We need the plates that carry a belt conveyor's rollers. Each is screwed to the outside of a side rail 80 mm high, which has two slots for M6 nuts, 20 mm above and 20 below the roller's axis. The axis lies 45 mm beyond the rail's end. The roller's 15 mm journal runs in a sealed 6002 bearing (32 x 9 mm), put in from the rail's side.

The roller is 70 mm across and its ends stand in front of the rails' ends; the belt on it is 2 mm thick. Belt tension loads each bearing with about 0.5 kN toward the rail. The plate must slide along the rail to tighten and track the belt, at least 8 mm either way; at one of the plates a screw pushes on the far end, 182 mm from the axis. Three per conveyor are alike: 180 a year.

Sliding is the main job. Two long slots, 6.6 mm wide and 40 apart, lie over the rail's own slots and run from 44 to 162 mm behind the axis. Four M6 screws, 70 and 150 mm behind it, let the plate go 8.7 mm outward and 10 inward, where the roller meets the rail's end, and clamp it once the belt runs true.

The plate is 12 mm of 6061. The bearing sits in a pocket 9.4 deep from the inner face, 0.02 under size for a light press, with a 27 mm hole behind it. The 2.6 mm of metal left there locates the ring sideways.

It is 88 mm high, with a rounded nose 50 mm past the axis. The belt on its roller reaches 37 mm, so the plate covers the belt's edge all round. Slots, outline and bearing seat are milled; the seat is why I don't just cut it from plate.

The model, in FreeCAD:

```python
"""End plate. Its inner face on z = 0, the roller's axis at the origin, the slots toward -x."""

import FreeCAD as App
import Part
from FreeCAD import Vector

Z = Vector(0, 0, 1)


def row(count, pitch):
    return [(k - (count - 1) / 2) * pitch for k in range(count)]


CLEAR = {3: 3.4, 4: 4.5, 5: 5.5, 6: 6.6, 8: 9, 10: 11, 12: 13.5, 16: 17.5}
LEAD_IN = 0.5
SEAT_TIGHT = 0.02
B6002_OUTSIDE = 32
B6002_WIDTH = 9
SEAT_DEPTH = B6002_WIDTH + 0.4
SIDE_SLOTS = row(2, 40)
END_PLATE_L = 182
END_PLATE_H = 88
END_PLATE_T = 12
END_PLATE_NOSE = 6
END_SLOT = (44, 162)


def holes(points, out, d, depth):
    """Holes into the face that looks toward out."""
    return [Part.makeCylinder(d / 2, depth, p, -out) for p in points]


def seat(point, out, d, depth):
    """A bore for a bearing or pilot, with its lead-in."""
    return holes([point], out, d, depth) + [
        Part.makeCone(d / 2 + LEAD_IN, d / 2, LEAD_IN, point, -out)
    ]


def slot(x1, x2, y, width):
    """A slot through the plate, from x1 to x2 overall."""
    r = width / 2
    a, b = Vector(x1 + r, y - r, 0), Vector(x2 - r, y - r, 0)
    c, d = Vector(x2 - r, y + r, 0), Vector(x1 + r, y + r, 0)
    wire = Part.Wire([
        Part.makeLine(a, b),
        Part.Arc(b, Vector(x2, y, 0), c).toShape(),
        Part.makeLine(c, d),
        Part.Arc(d, Vector(x1, y, 0), a).toShape(),
    ])
    return Part.Face(wire).extrude(Z * END_PLATE_T)


r = END_PLATE_H / 2
a, b = Vector(-END_PLATE_L, -r, 0), Vector(END_PLATE_NOSE, -r, 0)
c, d = Vector(END_PLATE_NOSE, r, 0), Vector(-END_PLATE_L, r, 0)
outline = Part.Wire([
    Part.makeLine(a, b),
    Part.Arc(b, Vector(END_PLATE_NOSE + r, 0, 0), c).toShape(),
    Part.makeLine(c, d),
    Part.makeLine(d, a),
])
p = Part.Face(outline).extrude(Z * END_PLATE_T)

cuts = [slot(-END_SLOT[1], -END_SLOT[0], y, CLEAR[6]) for y in SIDE_SLOTS]
cuts += seat(Vector(0, 0, 0), -Z, B6002_OUTSIDE - SEAT_TIGHT, SEAT_DEPTH)
cuts += holes([Vector(0, 0, 0)], -Z, B6002_OUTSIDE - 5, END_PLATE_T)
for tool in cuts:
    p = p.cut(tool)

result = p.removeSplitter()
Part.show(result)
```
